A robotic mower that lives outdoors needs an outer cover over its sealed roof, to take sun, twigs and knocks; 20,000 are made a year. Measured rearwards (x), sideways (y) and up (z) from a point on the lawn under the centre line, the roof is flat at z 283, falls 11° ahead of x −72, 13° outside y ±78 and 16° at the corners between, and drops steeply near y ±158, near x 150 and across the rear corners. Screws of 3.5 × 13 mm come up through 3 mm seats at the bottom of 9.5 mm dimples in the roof; the seats' tops are at (−150, ±45, 257), (−60, ±105, 266) and (60, ±105, 266). The cover has to clear an antenna dome 132 mm across at x 50, a camera head 98 mm wide ahead of x −188, and two steering pods, each 72 mm across round (−212, ±154) and 54 mm across round (−165, ±132). It also has to pass above the roof's shoulders, which carry the pods and are flat at z 242 ahead of x −92, and to leave bare the rain sensor, whose two pins stand 2 mm out of the roof on the left, round (102, −57).

Sun and knocks decide the material: ASA keeps its colour outdoors and is tough enough for twigs. The cover is an injection-moulded shell of 2.5 mm that follows the roof's facets 0.5 mm above them, so a hand pressing on it soon finds the roof beneath. Its creases are rounded to 12 mm outside.

Six bosses of 7.5 mm reach down to the roof's seats. Their pilot holes are 11 mm deep and end nearly 3 mm below the outer face, so no screw shows and none breaks through. All of them point down, along the draw of the mould.

Round the dome the cover has a notch of 67.5 mm radius, which leaves 1.5 mm of gap and runs out to the rear. The front edge is cut back round the camera head and both pods. These notches are open at the edge, so the dome and the pods' caps can be fitted or removed with the cover in place. The camera head's rear foot stands at x −188, and an edge at the same place would leave it no gap on its way up. The cover's edge there stands at x −186, 2 mm behind the foot, so the head lifts out past it too.

CAD program (build123d, mm):

```python
"""White cover."""

import functools
import math
from build123d import *

THIN = 2.5
DRAFT = 0.6
SCREWS = {2.9: (2.3, 3.3, 6.5), 3.5: (2.8, 4, 7.5), 4.2: (3.3, 4.6, 9)}   # thread-forming size: pilot, clearance hole, boss
TOP_Z = 286
COVER_FACETS = [(0, 0, TOP_Z, 0, 0), (-72, 0, TOP_Z, 180, 11), (0, 78, TOP_Z, 90, 13), (-72, 78, TOP_Z, 135, 16),
                (74, 160, 267, 93, 63), (78, 160, 267, 50, 68), (153, 0, 283, 0, 72), (-240, 0, 256, 180, 62)]
SKIRT_FACETS = [(35, 173, 237, 93, 87), (90, 162, 245, 50, 86), (159, 0, 268, 0, 86), (-252, 0, 236, 180, 87), (-215, 120, 236, 125, 80)]
COVER_EDGE = [(-110, 247), (-90, 250), (-63, 235), (33, 235), (72, 250), (150, 276)]          # lower edge, (x, z)
DOME_X = 50
DOME_R = 66
COVER_PLAN = [(175, 200, 1), (-136, 200, 1), (-136, 143, 6), (-130, 114, 22), (-152, 97, 22), (-182, 102, 20), (-205, 80, 8), (-207, 53, 5), (-186, 52, 4)]   # the last point lies 2 behind the camera head's foot
COVER_SCREWS = [(-150, 45), (-60, 105), (60, 105)]


def tan(degrees):
    return math.tan(math.radians(degrees))


def both(half):
    """The points of the right half, followed by their mirror images on the left."""
    return [*half, *((p[0], -p[1], *p[2:]) for p in reversed(half))]


def outline(corners, z=0, inset=0):
    """The wire through counter-clockwise corners (x, y, radius) at height z, moved inward by inset."""
    points, arcs = [Vector(x, y, z) for x, y, _ in corners], []
    for k, point in enumerate(points):
        a, b = (point - points[k - 1]).normalized(), (points[(k + 1) % len(points)] - point).normalized()
        turn = math.atan2(a.cross(b).Z, a.dot(b))
        inward = Vector(-a.Y - b.Y, a.X + b.X).normalized()
        corner = point + inward * (inset / math.cos(turn / 2))
        radius = max(corners[k][2] - inset * math.copysign(1, turn), 0.4)
        run, bulge = radius * abs(math.tan(turn / 2)), radius * (1 / math.cos(turn / 2) - 1)
        arcs.append((corner - a * run, corner + inward * math.copysign(bulge, turn), corner + b * run))
    return Wire([edge for k, arc in enumerate(arcs) for edge in (Edge.make_three_point_arc(*arc), Edge.make_line(arc[2], arcs[(k + 1) % len(arcs)][0]))])


def lofted(*wires):
    return Solid.make_loft(list(wires), ruled=True)


def tier(corners, *levels):
    """A solid through one outline at several (z, inset)."""
    return lofted(*(outline(corners, z, inset) for z, inset in levels))


def pin(x, y, z0, z1, d, draft=0):
    """A round post or hole from z0 to z1. It measures d at z1, and widens toward z0."""
    plane, height = Plane((x, y, z0), z_dir=(0, 0, math.copysign(1, z1 - z0))), abs(z1 - z0)
    return Solid.make_cone(d / 2 + height * tan(draft), d / 2, height, plane) if draft else Solid.make_cylinder(d / 2, height, plane)


def boss(x, y, root, tip, size):
    return pin(x, y, root, tip, SCREWS[size][2], DRAFT)


def pilot(x, y, mouth, end, size):
    """The cored hole for a thread-forming screw; it narrows from its mouth."""
    return pin(x, y, mouth, end, SCREWS[size][0] + 0.12 - 2 * abs(end - mouth) * tan(DRAFT), DRAFT)


def block(x0, x1, y0, y1, z0, z1):
    return Solid.make_box(x1 - x0, y1 - y0, z1 - z0, Plane((x0, y0, z0)))


def facet(x, y, z, heading, slope):
    """The plane through a point that falls by slope toward heading."""
    h, s = math.radians(heading), math.radians(slope)
    return Plane((x, y, z), x_dir=(math.cos(s) * math.cos(h), math.cos(s) * math.sin(h), -math.sin(s)), z_dir=(math.sin(s) * math.cos(h), math.sin(s) * math.sin(h), math.cos(s)))


def mirrored(facets):
    return [*facets, *((x, -y, z, -heading, slope) for x, y, z, heading, slope in facets if heading % 180)]


def height_under(facets, x, y):
    return min(z - ((x - px) * math.cos(math.radians(h)) + (abs(y) - py) * math.sin(math.radians(h))) * tan(s) for px, py, z, h, s in facets)


def faceted(facets, low, radius, inset=0):
    """The body under the facets and above low, with rounded creases, moved inward by inset."""
    body = block(-600, 600, -600, 600, low - radius, 600)
    for f in facets:
        body = body.split(facet(*f).offset(-radius), Keep.BOTTOM)
    return body.offset_3d([], radius - inset).split(Plane.XY.offset(low), Keep.TOP)


def below(edge, along="x"):
    """All that lies under a line of (x, z) or (y, z) points."""
    line = [(-700, edge[0][1]), *edge, (700, edge[-1][1]), (700, -100), (-700, -100)]
    if along == "x":
        return Solid.extrude(Face(Wire.make_polygon([(u, -700, z) for u, z in line])), (0, 1400, 0))
    return Solid.extrude(Face(Wire.make_polygon([(-700, u, z) for u, z in line])), (1400, 0, 0))


@functools.cache
def cover_body(inset=0):
    return faceted(mirrored(COVER_FACETS + SKIRT_FACETS), 170, 12, inset)


def cover_screws():
    """Each screw of the white cover with the height of its seat, which hangs in a dimple of the roof."""
    return [(x, y, round(height_under(COVER_FACETS, x, y)) - 14) for x, y in both(COVER_SCREWS)]


notch = pin(DOME_X, 0, 200, 300, 2 * DOME_R + 3).fuse(block(DOME_X, 200, -DOME_R - 1.5, DOME_R + 1.5, 200, 300))
with BuildPart() as cover:
    add(cover_body())
    add(cover_body(THIN), mode=Mode.SUBTRACT)
    add([below(COVER_EDGE), notch], mode=Mode.SUBTRACT)
    add(tier(both(COVER_PLAN), (200, 0), (300, 0)), mode=Mode.INTERSECT)
    add([boss(x, y, 290, z, 3.5) & cover_body(THIN / 2) for x, y, z in cover_screws()])
    add([pilot(x, y, z, z + 11, 3.5) for x, y, z in cover_screws()], mode=Mode.SUBTRACT)

result = cover.part
```
